- What the child sits on: a soft horseshoe, open at the front, on a toilet seat for ages one to six.
- It encloses a stiff PP plate, 2.5 mm thick, which lies flush in its underside. The plate is 32 mm wide below and 34.2 mm at its top. Six pegs on it, 13 mm thick, reach about 11 mm below the underside; they snap into the seat and pull out again for washing.
- Datum: the seat's middle line and front hinge line, in the plane of the recess floor. Plate and cushion follow a centre line from (76, 44) through (106, 129) and (104, 182) to (0, 231), and mirrored; about 535 mm in all.
- The recess wall stands 28 mm outside that line.
- Carries 735 N at worst, normally a 25 kg child.
- Urine, washing, bare skin: no seams, nothing that soaks.
- 100,000 a year.

Soft and watertight together point to self-skinning foam: the mould gives it a closed skin, with no cover to sew and no seam to soak. It is foamed straight round the plate, whose wider top edge locks it in without glue.

The section is 52 mm wide and 32 mm high, which leaves 29.5 mm of foam over the plate. Spread over the plate's width, 735 N is 735 / (535 × 34) = 0.04 MPa, so the foam needn't be hard.

The sides lean inward to a rounded crown, because a bare thigh shouldn't meet an edge. The lower edge is rounded by 7 mm and ends at the widest line, near which the mould parts. A gap of 2 mm to the recess wall lets the cushion lift straight out.

Both ends are turned round in a full half circle. They stay about 100 mm apart, which keeps the front open.

CAD program (CadQuery, mm):

```python
"""Cushion, as it lies in the seat.

z = 0 is the seat's lower rim; the recess floor is 10 above it at the hinge line, and tilted by 4.5 degrees.
"""

import cadquery as cq

WALL = 2.5
CUSHION_LINE = [
    (0, 28),
    (22, 28),
    (41, 30),
    (55, 32),
    (65, 35),
    (72, 39),
    (77, 44),
    (81, 51),
    (86, 65),
    (97, 93),
    (106, 128),
    (112, 160),
    (103, 191),
    (76, 216),
    (38, 229),
    (0, 232),
]
BED = cq.Location((0, 0, 10), (1, 0, 0), 4.5)  # floor of the recess, rising to the back
CUSHION_W = 52
CUSHION_H = 32
CUSHION_FOOT = 7
CUSHION_TIP = 0.23  # share of the ring that stays open at the front
PLATE_W = 32


def half_ring(guides):
    """The smooth curve that guide points lead, square to the middle plane at both ends."""
    points = [(-guides[1][0], guides[1][1]), *guides, (-guides[-2][0], guides[-2][1])]
    knots = [
        cq.Vector((a[0] + 4 * b[0] + c[0]) / 6, (a[1] + 4 * b[1] + c[1]) / 6, 0)
        for a, b, c in zip(points, points[1:], points[2:])
    ]
    tangents = [cq.Vector(guides[1][0], 0, 0), cq.Vector(-guides[-2][0], 0, 0)]
    return cq.Edge.makeSpline(
        knots, tangents=tangents, parameters=[float(k) for k in range(len(knots))], scale=False
    )


def cushion_path():
    half = half_ring(CUSHION_LINE)
    points = [half.positionAt(CUSHION_TIP + (1 - CUSHION_TIP) * k / 7) for k in range(8)]
    return cq.Edge.makeSpline(points + [cq.Vector(-p.x, p.y, 0) for p in points[-2::-1]])


def horseshoe(line):
    """A half section, drawn in XY, swept along the cushion's middle line and turned round its two tips.

    The line runs round the half section, from the middle axis back to the middle axis.
    """
    path = cushion_path()
    up = cq.Vector(0, 0, 1)
    start, end = (
        cq.Plane(path.positionAt(t), xDir=up.cross(path.tangentAt(t)), normal=path.tangentAt(t))
        for t in (0, 1)
    )
    half = cq.Wire.assembleEdges(
        [*line.Edges(), cq.Edge.makeLine(line.endPoint(), line.startPoint())]
    )
    full = cq.Wire.assembleEdges([*line.Edges(), *line.mirror("YZ").Edges()])

    body = cq.Solid.sweep(
        full.moved(start.location), [], path, mode=path.moved(cq.Location((0, 0, 1)))
    )
    tips = [
        cq.Solid.revolve(half.moved(plane.location), [], 180, plane.origin, plane.origin + axis)
        for plane, axis in ((start, up), (end, up * -1))
    ]
    return cq.Workplane(obj=body).union(tips[0]).union(tips[1])


def plate_strip():
    """Its edges overhang, so that the foam locks round them."""
    half = PLATE_W / 2
    return horseshoe(
        cq.Wire.makePolygon(
            [
                cq.Vector(x, y, 0)
                for x, y in [
                    (0, 0),
                    (half, 0),
                    (half + 0.1, 0.8),
                    (half + 1, 1.4),
                    (half + 1.1, WALL),
                    (0, WALL),
                ]
            ]
        )
    )


half, foot = CUSHION_W / 2, CUSHION_FOOT
section = (
    cq.Workplane("XY")
    .moveTo(0, 0)
    .lineTo(half - foot, 0)
    .tangentArcPoint((half, foot), relative=False)
    .bezier(
        [(half, foot), (half, 0.8 * CUSHION_H), (0.65 * half, CUSHION_H), (0, CUSHION_H)]
    )
    .wire()
)
cushion = horseshoe(section.val()).cut(plate_strip())

result = cq.Workplane(obj=cushion.val().moved(BED))
```
